- Closes the input side of a robot's shoulder reducer, keeps its grease in, and carries the input shaft.
- Datum: the reducer's mounting seat, z outward along the shaft.
- Reducer flange: 93 mm across, outer face at z = 7, with a 54 mm bore from z = 1 to 7 and eight M5 screws on an 82 mm circle, the first 22.5° from x, which also pass through this part.
- The turning wave generator, outside its 11 mm hub, reaches up to z = -2.5.
- Shaft: 8 mm, with a 10 mm collar from z = -2 to 3 for a lip seal.
- A 40-tooth pulley's hub starts at z = 15 and its teeth at z = 16; the belt's middle is at z = 20.3. The belt runs towards +y, to a 20-tooth pulley 98.5 mm away.
- Belt pull 80 N at peak, plus tension; 2,500 rpm.
- Grease must be topped up with the belt on.
- 1,000 a year.

Every function here is round and on one axis, so I turn the cover from 6061 in two chuckings and drill it in a jig.

A 53.98 mm plug centres it in the reducer. A groove 2 mm wide and 1.15 mm deep in the plug takes a 1.5 mm O-ring. The flange is 3.5 mm thick, with eight 5.5 mm holes.

Two 8 x 16 x 5 mm ball bearings sit either side of a 1.95 mm lip, at z = 3 to 8 and 10 to 15. Their middles are only 7 mm apart. The belt pulls 7.8 mm outside the outer one, which carries 80 × 14.8/7 = 169 N, before belt tension. I push the hub out to z = 15 to get even this spread; the pulley's teeth then start 1 mm further on.

The lip seal shares the inner bearing's 16 mm bore. The hub's inner end stops at z = -2, 0.5 mm from the wave generator.

An M4 hole 22.8 mm from the axis, outside the pulley, takes the grease plug.

CAD program (FreeCAD, mm):

```python
"""J2 input cover."""

import math
import FreeCAD as App
import Part
from FreeCAD import Vector


def polar(radius, angle):
    return radius * math.cos(math.radians(angle)), radius * math.sin(math.radians(angle))


def ring(diameter, count, first=0):
    """The centres of a bolt circle."""
    return [polar(diameter / 2, first + 360 * k / count) for k in range(count)]


SEAT_H7 = 0.009


def turned(profile):
    """Revolves a half section (radius, z) about z."""
    points = [Vector(r, 0, z) for r, z in profile]
    face = Part.Face(Part.makePolygon(points + points[:1]))
    return face.revolve(Vector(0, 0, 0), Vector(0, 0, 1), 360)


def holes(rows):
    """The cutters of those holes."""
    over = 0.01
    return [Part.makeCylinder(d / 2, depth + over, Vector(x, y, level - depth))
            for d, depth, level, points in rows for x, y in points]


J2_FIXED = ring(82, 8, 22.5)
J3_FIXED = ring(71, 8, 22.5)
CUP_FLANGE, INPUT_COVER_Z, O_RING_GROOVE = 7, 10.5, (3, 5)
INPUT_COVERS = {"J2": (93, 54, J2_FIXED, 5.5), "J3": (79, 46, J3_FIXED, 4.5)}  # flange, plug, bolt circle, its holes
GREASE_PLUG = {"J2": [(0, 22.8)], "J3": [(0, 17)]}  # outside the pulley, between the runs of its belt


def input_cover_section(joint):
    flange, plug = INPUT_COVERS[joint][0] / 2, INPUT_COVERS[joint][1] / 2 - 0.01
    (z0, z1), seat = O_RING_GROOVE, (16 + SEAT_H7) / 2
    return [(8.3, -2), (11, -2), (11, 1.5), (plug - 0.5, 1.5), (plug, 2), (plug, z0), (plug - 1.15, z0), (plug - 1.15, z1), (plug, z1), (plug, CUP_FLANGE), (flange, CUP_FLANGE),
            (flange, INPUT_COVER_Z), (12, INPUT_COVER_Z), (11, 15), (8.3, 15), (seat, 14.7), (seat, 9.95), (7, 9.95), (7, 8), (seat, 8), (seat, -1.7)]


def input_cover_holes(joint):
    return [(INPUT_COVERS[joint][3], 4, INPUT_COVER_Z, INPUT_COVERS[joint][2]), (4, 10.4, INPUT_COVER_Z, GREASE_PLUG[joint])]


joint = "J2"

cover = turned(input_cover_section(joint))
cover = cover.cut(holes(input_cover_holes(joint)))

result = cover
Part.show(result)
```
